- Extends a gripper's moving jaw beam toward the fixed jaw, to a second guide block, so that the jaw can't tip.
- Datum: the beam's face toward the fixed jaw, and its top. The beam is 44.45 mm high and 50.8 mm deep, with holes for M10 screws 11.2 and 33.2 mm below its top.
- Guide block: its underside is level with the beam's top. Four M5 threads, 6 mm deep, at x ±16, and 46.6 and 82.6 mm from that face.
- Load: the block holds the foot up with 1.5 kN in normal gripping, 3.8 kN at the drive's peak.
- The gripper hangs at the end of a long telescopic arm, so every gram counts.
- Annual need: 80.

Mass at the end of an arm costs roller load, so I use 6061-T6. The piece weighs about 0.5 kg; steel would be near 1.4.

A 95 mm length of 44.45 mm square bar matches the beam's height, so its top can be set level with the beam's, and both guide blocks then lie in one plane. It is sawn a little long, milled square to length at the end that meets the beam, then drilled in a jig. A saw cut only 0.1 mm out of square over the bar's height would put the second block's seat 0.15 mm off, enough to bind the guide. The beam's side, as extruded, can be further out than that, so it is skimmed square to the beam's top where the foot meets it. The beam's 11 mm holes leave the M10 screws some play, so beam and foot lie top down on a flat plate while these are tightened.

The block's force acts 64.6 mm from the joint: 1.5 kN × 0.0646 m = 97 N m, which pulls mostly on the lower M10 screw with about 2.6 kN, and 6.6 kN at the peak. The threads in the end face are 23 mm deep, over twice the screw's diameter, because aluminium threads need the length.

Four 5.5 mm holes run right through from below, so long M5 screws reach the guide block without the foot needing a flange. The M10 threads end well before the nearest of them.

CAD program (OpenSCAD, mm):

```openscad
// Jaw foot, about the middle of the bar: its end at y = 47.5 meets the beam's face, and its side at z = 22.225 is level with the beam's top.

$fn = 96;

INCH = 25.4;
eps = 0.01;

JAW_BEAM_W = 2 * INCH;

// carries the second block of each rail
JAW_FOOT_LENGTH = 95;
JAW_FOOT_W = 1.75 * INCH;
GUIDE_BLOCK_PITCH = 90;
JAW_FOOT_Y = -(JAW_BEAM_W + JAW_FOOT_LENGTH) / 2;

// M5 clearance holes for the guide blocks
GUIDE_BLOCK_X = 16;
GUIDE_BLOCK_Y = 18;
CLEAR = 5.5;  // ISO 273

// M10 blind taps in the end that meets the beam
TAP_Z = 11;
TAP_D = 10;
TAP_PITCH = 1.5;  // ISO 261
TAP_DEPTH = 23;

// Blind tapped hole, down from z = 0
module blind_tap(d, pitch, depth) {
    translate([0, 0, -depth])
        cylinder(d = d, h = depth + eps);
    translate([0, 0, -depth - 2 * pitch])
        cylinder(d = d - pitch, h = depth + 2 * pitch);
}

difference() {
    cube([JAW_FOOT_W, JAW_FOOT_LENGTH, JAW_FOOT_W], center = true);

    for (z = [-TAP_Z, TAP_Z])
        translate([0, JAW_FOOT_LENGTH / 2, z])
            rotate([-90, 0, 0])
                blind_tap(TAP_D, TAP_PITCH, TAP_DEPTH);

    for (x = [-GUIDE_BLOCK_X, GUIDE_BLOCK_X], y = [-GUIDE_BLOCK_Y, GUIDE_BLOCK_Y])
        translate([x, y - GUIDE_BLOCK_PITCH - JAW_FOOT_Y, 0])
            cylinder(d = CLEAR, h = JAW_FOOT_W + 2 * eps, center = true);
}
```
